- Keeps a plug-in power tube in its socket when the instrument is carried, or turned over for service.
- Positions are from the middle of the circuit board, heights from its top face.
- Tube: upright at (10, -13) mm. Its base is 33 mm in diameter and ends in a flat shoulder 30 mm up. The glass bulb above it is 30 mm in diameter.
- Two pillars end at the same 30 mm height, at (-36, -30) and (36, -30) mm, each with an M3 thread in its top.
- A choke at high voltage stands at (14.5, 19) mm. It is 10.6 mm in diameter and passes this height; stay at least 5 mm from it.
- The glass reaches about 180 °C and must not be touched.
- The tube weighs 0.05 kg. It must come out with a screwdriver alone.
- One per instrument, 400 a year.

Shoulder and pillar tops are level, so a flat plate can lie on all three and needs no bend. I cut it by laser from 1.5 mm 5052 aluminium, which keeps its strength beside a bulb at 180 °C.

A ring goes round the bulb. Its 31.4 mm eye stays 0.7 mm off the glass and still covers 0.8 mm of the base's shoulder all round. The ring's outside is 41 mm, which leaves 6.5 mm to the choke.

A bar 9 mm wide joins the ring to both pillars through 3.4 mm holes, 72 mm apart. Fillets of 4.5 mm blend ring and bar. The eye cuts into the bar and leaves 5.8 mm there.

Upside down, the tube's 0.5 N bends the bar by at most 0.5 × 72/4 = 9 N mm. Over 5.8 × 1.5²/6 that is about 4 MPa. Twisting adds 0.5 × 17/(5.8 × 1.5²/3), or 2 MPa. Two screws free the tube.

CAD program (OpenSCAD, mm):

```openscad
// Tube retainer. Lies on the shoulder of the tube's base, clear of the bulb, and keeps it in its socket.
// x and y are from the middle of the board; z = 0 is the plate's underside, 30 mm above the board's top face.

$fn = 96;

CLEAR = 3.4; // M3
BOARD_INSET = 5;
OSC_SIZE = [82, 70];
TUBE_AT = [10, -13];
RETAINER_T = 1.5;
RETAINER_EYE = 31.4;
RETAINER_D = 41;
RETAINER_W = 9;
eps = 0.01;

screws = [for (a = [-1, 1]) [a * (OSC_SIZE.x / 2 - BOARD_INSET), -(OSC_SIZE.y / 2 - BOARD_INSET)]];

module plan() {
    // round the inner corners where the ring meets the bar
    offset(r = -RETAINER_W / 2) offset(delta = RETAINER_W / 2) {
        hull()
            for (p = screws) translate(p) circle(d = RETAINER_W);
        translate(TUBE_AT) circle(d = RETAINER_D);
    }
}

module retainer() {
    difference() {
        linear_extrude(RETAINER_T) plan();
        translate([TUBE_AT.x, TUBE_AT.y, -eps])
            cylinder(d = RETAINER_EYE, h = RETAINER_T + 2 * eps);
        for (p = screws)
            translate([p.x, p.y, -eps])
                cylinder(d = CLEAR, h = RETAINER_T + 2 * eps);
    }
}

retainer();
```
